- Keeps dust from falling out of a robot vacuum's bin when the bin is carried or the fan stops. Air must push it open.
- The port it covers is 72 mm wide and 14 mm high, with 2 mm corner radii, in a nearly upright ABS wall. The flap sits on the inside of the bin.
- Heights from the port's lower edge: the bin's floor is at -12 mm, and a filter tray hangs down to +17.5 mm, 2.6 mm behind the wall.
- The fan's suction is 1.5 kPa at most. The air carries grit and hair.
- The bin is rinsed with water.
- Needed: 50,000 a year.

A rigid door would need a hinge that hair can jam. One piece of rubber sheet can be both door and hinge, so I cut the flap from 0.5 mm EPDM, which also stands rinsing.

It measures 76 x 18 mm. That laps the port by 2 mm at each side and 1 mm below, enough to close on the wall without reaching the floor. Above the port a 3 mm strip is left for glue, and it ends 0.5 mm under the filter tray. The rubber bends along the port's upper edge.

The free part weighs about 0.7 g (76 x 15 x 0.5 mm), so a small part of the fan's pressure lifts it. The corners have a 2 mm radius. A steel-rule die cuts the whole outline in one stroke, and there are no holes.

CAD program (CadQuery, mm):

```python
"""Inlet flap, lying flat: x runs across the port and y up. The port's lower edge is at y = 24."""

import cadquery as cq

INLET = (-36, 36, 24, 38)

x0, x1, y0, y1 = INLET[0] - 2, INLET[1] + 2, INLET[2] - 1, INLET[3] + 3

result = (
    cq.Workplane("XY")
    .center((x0 + x1) / 2, (y0 + y1) / 2)
    .rect(x1 - x0, y1 - y0)
    .extrude(0.5)
    .edges("|Z")
    .fillet(2)
)
```
